- The part is the round cover about the height dial on top of a robotic mower. It frames the dial and keeps rain off a ring of lamps.
- Datum: the dial's axis, and the flat on which the cover stands (0, up positive).
- Below: a light ring 186.6 mm across, with an upstand 180.2 mm across and 3 mm high.
- Three posts at radius 52 mm, one toward the tail, end at +4. Through each a 3.9 mm thread-forming screw rises another 10.5 mm.
- Dial: a knob 52 mm across from +14 to +23.8, with a grip bar 47 mm long. Fingers must get round it, and it must not stand above the cover.
- A glued scale ring, 82 mm across with a 52.8 mm hole, has its underside at +13.5.
- The lamps' board, between radius 62 and 81 mm, lies at -13. Water running down past the knob must miss it.
- Sun, rain and branches. 100,000 a year, visible from all sides.

ASA keeps its strength in the sun and takes the silver paint. One moulding, mostly 2.5 mm thick, does the whole job.

From a rim 186 mm across the cover rises at 22° to a crown at +24, just above the knob. Inside the crown a recess falls to a flat floor at +13.5 for the scale ring. Its wall opens from 83 to 96 mm across, which leaves 18 mm or more beyond the ends of the grip bar for fingers.

Rain that passes the knob needs a way down. The floor's inner edge therefore turns into a tube, 54 mm in bore, that ends at +1. Drops leave it well inside the lamp board's inner edge at radius 62 mm.

The rim drops over the light ring's upstand with 0.4 mm of play. Three bosses hang down to the posts, with holes 15 mm deep for the 10.5 mm of screw, so no fastener shows. The bosses end at +21.6, inside the cover's wall: 0.1 mm above the highest point of its underside, so that they join it all round, and 0.16 mm below the sloping painted face at their outer edge. At +21.8 that edge would break through the paint by 0.04 mm.

The model, in CadQuery:

```python
"""Dome, about the dial's axis. Heights count from the ground: the flat on which it stands, 0 in the brief, is at z = 261."""

import math
import cadquery as cq

CORE_DRAFT = 0.55
WALL = 2.5
BIG = dict(pilot=3.0, boss=8.5)  # thread-forming housing screw
DOME_R, DOME_TOP = 93, 285
DOME_RIM = (261, 268)
DOME_CROWN_R = 51
RECESS_R = 48
SCALE_R = 41
RECESS_Z = 274.5
DOME_DRAIN = (27, 262)  # the tube under the knob that leads rain past the ring board: radius, lower end
DOME_POST_R, DOME_POST_Z, DOME_POST_START = 52, 265, 90


def lean(depth, angle):
    """What a drafted face loses over its depth."""
    return abs(depth) * math.tan(math.radians(angle))


def around(r, count, start=0):
    turns = [math.radians(start + 360 * k / count) for k in range(count)]
    return [(r * math.cos(a), r * math.sin(a)) for a in turns]


def pegs(d, z0, z1, points, draft=CORE_DRAFT):
    """Round bosses or holes that are d across at z0 and narrow toward z1."""
    cone = cq.Solid.makeCone(d / 2, d / 2 - lean(z1 - z0, draft), z1 - z0)
    return (
        cq.Workplane("XY", origin=(0, 0, z0))
        .pushPoints(points)
        .eachpoint(lambda loc: cone.moved(loc), useLocalCoordinates=True)
    )


DOME_POSTS = around(DOME_POST_R, 3, DOME_POST_START)

(low, high), (drain, foot) = DOME_RIM, DOME_DRAIN
outside = [
    (DOME_R, low),
    (DOME_R - 0.2, high - 2),
    (DOME_R - 2, high + 0.5),
    (DOME_CROWN_R, DOME_TOP),
    (RECESS_R, DOME_TOP),
    (SCALE_R + 0.5, RECESS_Z + 3),
    (SCALE_R + 0.3, RECESS_Z),
    (drain + 0.2, RECESS_Z),
]
inside = [
    (drain, foot),
    (drain + 1.7, foot),
    (drain + 1.9, RECESS_Z - WALL),
    (SCALE_R + 2.7, RECESS_Z - WALL),
    (SCALE_R + 2.9, RECESS_Z + 2),
    (RECESS_R + 1.1, DOME_TOP - WALL),
    (DOME_CROWN_R - 0.5, DOME_TOP - WALL),
    (DOME_R - WALL - 0.2, high - 2),
    (DOME_R - WALL, low),
]

dome = (
    cq.Workplane("XZ")
    .polyline(outside + inside)
    .close()
    .revolve(360, (0, 0, 0), (0, 1, 0))
)
# they end inside the wall, under the sloping face
dome = dome.union(pegs(BIG["boss"], DOME_POST_Z, DOME_TOP - 2.4, DOME_POSTS, -CORE_DRAFT))
# the blind holes in which the screws form their thread
dome = dome.cut(pegs(BIG["pilot"] + 0.15, DOME_POST_Z, DOME_POST_Z + 15, DOME_POSTS))

result = dome
```
